Twelve M8 screws of class 12.9 hold a robot's aluminium arm to the elbow's reducer. They stand on an 88 mm circle, 30° apart, and each pulls with about 28 kN. Their heads are 13 mm across, and the casting's holes 9 mm. The casting yields at 165 MPa, so the heads must not bear on it directly. A flat, round seat of 108 mm, centred on the screw circle, is milled for the part that goes between. It stays inside the closed arm, where there may be traces of grease. The yearly need is 150.

Under a bare head, 28 kN on 69 mm² is about 400 MPa, far more than the casting bears. Steel plate of 4.76 mm spreads it. If the force widens at 30° to each side, it reaches the aluminium over a circle of 18.5 mm, at about 135 MPa.

Twelve loose washers would do the same, but each would have to be held in place inside the arm. One ring goes on in a single move and cannot turn with a screw. It is 106 mm outside, which drops into the 108 mm seat, and 60 mm inside. The 9 mm holes leave 4.5 mm of steel outside them.

The ring is flat, so laser cutting makes it complete. Tumbling takes off the burrs that would mark the casting, and blackening is enough protection inside the arm.

CAD program (CadQuery, mm):

```python
"""J3 load ring."""

import cadquery as cq

CLEARANCE = {3: 3.4, 4: 4.5, 5: 5.5, 6: 6.6, 8: 9, 10: 11}
CAP_HEAD = {3: (5.5, 2.5), 4: (7, 3), 5: (8.5, 4), 6: (10, 5), 8: (13, 6), 10: (16, 8)}  # ISO 4762: head, socket
RING_PLATE = 4.76

circle, count, thread, first = 88, 12, 8, 15
width = CAP_HEAD[thread][0] + 5

washer = (
    cq.Workplane("XY")
    .circle((circle + width) / 2)
    .circle((circle - width - 10) / 2)
    .extrude(RING_PLATE)
    .polarArray(circle / 2, first, 360, count)
    .circle(CLEARANCE[thread] / 2)
    .cutThruAll()
)

result = washer
```
